Inside one half of a drone dock's cover, a lining hides the outer shell's bosses, heater and leads. Datum: ground, middle of the dock, seam plane x = 0; mm. Shell, bosses, heater lead and junction box are given as the cover is moulded; shut on the dock, it is turned 0.6° outward about its pivot at x 285, height 140.

The shell's roof has its inner face at 668 by the seam and falls 7° outward. Its end walls' inner faces are at y ±313 at height 398 and lean inward by 0.6°; the edge at the seam stands upright at x 1.6 once the cover is shut. Bosses 7.8 wide hang 10 down from the roof at (60,±130) and (140,±272), drilled for 3.9 mm screws. A heating foil 0.8 thick lies on the shell along the seam; its lead comes through at (22,62).

Below, parked rotors reach 634 at (171,±215), and motor pods reach x 195. The cover's arm ends at height 548, near x 300. A junction box, 30 × 44 × 16, must be fixed above the cabin's edge at (262,0). A lamp shows at the seam in front, up to 452. Damp, frost. 3,000 a year.

The lining has to stay close to the shell, because the rotors leave little height. I mould it in ASA, 3 mm thick, and let it follow the shell at 1 mm, just enough for the 0.8 mm foil. With the cover shut, its inner face above the rotors is then at 645 mm, 11 mm clear.

Along the outer edge it steps down: a wall at x 232, outside the motor pods, and a shelf at 562 mm. The shelf passes over the arm and gives the junction box a flat underside. Below it the side stays open, so arm and wiring can be reached.

Four cups, 9 mm deep, take the shell's bosses. The screws go in from below and draw the lining up against the shell. A 5 mm hole lets the heater's lead through. Three thin ribs at each end join end wall and roof.

The end walls stop at 398 mm, with a notch at the seam for the lamp.

CAD program (build123d, mm):

```python
"""Right liner, drawn as moulded. Shut on the dock, it is turned by 0.6° about the pivot at x 285, z 140, with its top outward."""

import functools
import math
from build123d import *

FRONT = Plane.XZ
DRAFT = 1
PIVOT_Z = 140
COVER_X, COVER_Y, COVER_FOOT, COVER_TOP, ROOF_FALL = 320, 320, 150, 672, 7
COVER_WALL, COVER_DRAFT, COVER_BEVEL, COVER_CORNER, COVER_ROUND, SEAM_GAP = 4.2, 0.6, 18, 96, 12, 1.6
LEG_X = 260
BROW_Z = 398
NOTCH = {"left": (62, 515), "right": (28, 455)}  # width at the brow, height at the seam
LINER_IN, LINER_WALL, STEP_X, STEP_Z, LINER_RIBS = COVER_WALL + 1, 3, 232, 562, (62, 116, 170)
LINER_SCREWS, CUP_DEPTH, CUP_FLOOR = [(x, s * y) for x, y in ((60, 130), (140, 272)) for s in (1, -1)], 9, 1.7
HEATER_LEAD = (22, 62)


def slope(degrees):
    return math.tan(math.radians(degrees))


def span(x0, x1, y0, y1, r=0):
    """The corners of a rectangle."""
    return [(x0, y0, r), (x1, y0, r), (x1, y1, r), (x0, y1, r)]


def oblong(length, width, r=0, x=0, y=0):
    return span(x - length / 2, x + length / 2, y - width / 2, y + width / 2, r)


def outline(points, plane=Plane.XY):
    """A face through corners (x, y) or (x, y, radius)."""
    spots, arcs = [Vector(p[0], p[1]) for p in points], []
    for k, (at, p) in enumerate(zip(spots, points)):
        r = p[2] if len(p) > 2 else 0
        u, v = (spots[k - 1] - at).normalized(), (spots[(k + 1) % len(spots)] - at).normalized()
        half = math.acos(max(-1, min(1, u.dot(v)))) / 2
        arcs.append((at + u * (r / math.tan(half)), at + (u + v).normalized() * (r / math.sin(half) - r), at + v * (r / math.tan(half))) if r else (at,))
    edges = []
    for arc, following in zip(arcs, arcs[1:] + arcs[:1]):
        edges += [Edge.make_three_point_arc(*arc)] if len(arc) == 3 else []
        edges += [Edge.make_line(arc[-1], following[0])] if (arc[-1] - following[0]).length > 1e-6 else []
    face = Face(Wire(edges))
    return plane * (face if face.normal_at().Z > 0 else -face)


def inset(points, by):
    """The same outline, smaller by so much all round."""
    spots, out = [Vector(p[0], p[1]) for p in points], []
    way = math.copysign(1, sum(a.cross(b).Z for a, b in zip(spots, spots[1:] + spots[:1])))
    for k, (at, p) in enumerate(zip(spots, points)):
        u, v = (at - spots[k - 1]).normalized(), (spots[(k + 1) % len(spots)] - at).normalized()
        to = at + Vector(-u.Y - v.Y, u.X + v.X) * (way * by / (1 + u.dot(v)))
        out.append((to.X, to.Y, max(p[2] - by * math.copysign(1, way * u.cross(v).Z), 0.3) if len(p) > 2 and p[2] else 0))
    return out


def stack(levels, plane=Plane.XY, ruled=True):
    """A loft through outlines, each given as (height, corners)."""
    return Solid.make_loft([outline(points, plane.offset(z)).outer_wire() for z, points in levels], ruled)


def prism(points, z0, z1, plane=Plane.XY):
    return Solid.extrude(outline(points, plane.offset(z0)), plane.z_dir * (z1 - z0))


def drafted(points, z0, z1, draft=DRAFT, plane=Plane.XY):
    """A prism of that outline at z0, which narrows toward z1."""
    return stack([(z0, points), (z1, inset(points, abs(z1 - z0) * slope(draft)))], plane)


def peg(x, y, d, z0, z1, draft=0, plane=Plane.XY):
    """A round post of diameter d at z0, which narrows toward z1."""
    foot = Plane(plane.from_local_coords((x, y, z0)), x_dir=plane.x_dir, z_dir=plane.z_dir * (z1 - z0))
    high = abs(z1 - z0)
    return Solid.make_cone(d / 2, d / 2 - high * slope(draft), high, foot) if draft else Solid.make_cylinder(d / 2, high, foot)


def faceted(blank, facets, wall=0, radius=0):
    """What is left of a blank under its facets (point, outward normal), each moved in by wall, with their edges rounded."""
    planes = [Plane(Vector(at) - Vector(out).normalized() * wall, z_dir=out) for at, out in facets]
    for plane in planes:
        blank = blank.split(plane, Keep.BOTTOM)
    shared = [e for e in blank.edges() if sum(abs((e.center() - p.origin).dot(p.z_dir)) < 1e-4 for p in planes) > 1]
    return blank.fillet(radius - wall, shared) if radius else blank


def screw_cup(x, y, top, depth=CUP_DEPTH):
    """A sunk cup that takes another piece's boss: its body, and its hollow."""
    return peg(x, y, 14.4, top - depth - CUP_FLOOR, top - 1.5, -2), peg(x, y, 9.4, top - depth, top + 3, -2)


def roof_z(x, below=0):
    return COVER_TOP - x * slope(ROOF_FALL) - below * math.hypot(1, slope(ROOF_FALL))


def leaning(x, z):
    """A cover leans by its draft in the mould, so that side wall and seam stand upright in use."""
    return x - (z - PIVOT_Z) * slope(COVER_DRAFT)


@functools.cache
def cover_body(wall=0):
    """The cover's skin, or the room within a wall; it runs on past seam and foot."""
    lean, top = slope(COVER_DRAFT), roof_z(COVER_X)
    x, y = leaning(COVER_X, top), leaning(COVER_Y, top)
    facets = [((0, 0, COVER_TOP), (slope(ROOF_FALL), 0, 1)), ((x, 0, top), (1, 0, lean)), ((x - COVER_BEVEL, 0, roof_z(x - COVER_BEVEL)), (1, 0, 0.9))]
    for s in (1, -1):
        facets += [((0, s * y, top), (0, s, lean)), ((x - COVER_BEVEL, s * y, top), (1, s, 2 * lean)),
                   ((0, s * (y - COVER_BEVEL), COVER_TOP), (slope(ROOF_FALL), s, 1)), ((x - COVER_CORNER, s * y, roof_z(x - COVER_CORNER)), (1, s * 0.9, 1.05))]
    return faceted(prism(span(-60, 400, -400, 400), COVER_FOOT - 50, 800), facets, wall, COVER_ROUND)


def seam_edge(hand):
    """A cover seen from the front: the seam, and the notch in which the lamp shows."""
    wide, high = NOTCH[hand]
    return [(400, 720), (leaning(SEAM_GAP, 720), 720), (leaning(SEAM_GAP, high), high, 10), (wide, BROW_Z, 10)]


def liner_edge(hand):
    return seam_edge(hand) + [(LEG_X + 20, BROW_Z, 10), (LEG_X + 26, STEP_Z - LINER_WALL), (400, STEP_Z - LINER_WALL)]


def liner_body(wall=0):
    """The liner follows the shell, but for a step along the outer edge, over arm and junction box."""
    step = [(STEP_X - wall, STEP_Z - wall, 8 + wall), (400, STEP_Z - wall), (400, 720), (STEP_X - wall - 8, 720)]
    return cover_body(LINER_IN + wall) - prism(step, -400, 400, FRONT)


def liner_cups():
    return [screw_cup(x, y, roof_z(x, LINER_IN)) for x, y in LINER_SCREWS]


def liner_y(z):
    """The inner face of the liner's rear wall."""
    return leaning(COVER_Y, z) - LINER_IN - LINER_WALL


hand = "right"

outer, room, cups = liner_body(), liner_body(LINER_WALL), liner_cups()
ribs = [drafted(oblong(1.4, 20, 0, x, s * (liner_y(BROW_Z) - 1)), 560, 700, -0.5) for x in LINER_RIBS for s in (1, -1)]
with BuildPart() as liner:
    add(outer)
    add(room, mode=Mode.SUBTRACT)
    extrude(outline(liner_edge(hand), FRONT), 400, both=True, mode=Mode.INTERSECT)
    add([rib & cover_body(LINER_IN + 1) for rib in ribs])
    add([body for body, _ in cups])
    add([hollow for _, hollow in cups], mode=Mode.SUBTRACT)
    with Locations(*[(x, y, roof_z(x, LINER_IN) - CUP_DEPTH) for x, y in LINER_SCREWS]):
        Hole(4.3 / 2, 3)
    add(prism(span(COVER_X - 30, COVER_X, -9, 9, 4), STEP_Z - 4, STEP_Z + 1), mode=Mode.SUBTRACT)  # cable way
    add(peg(*HEATER_LEAD, 5, COVER_TOP, COVER_TOP - 20, -DRAFT), mode=Mode.SUBTRACT)  # the heater's lead

result = liner.part
```
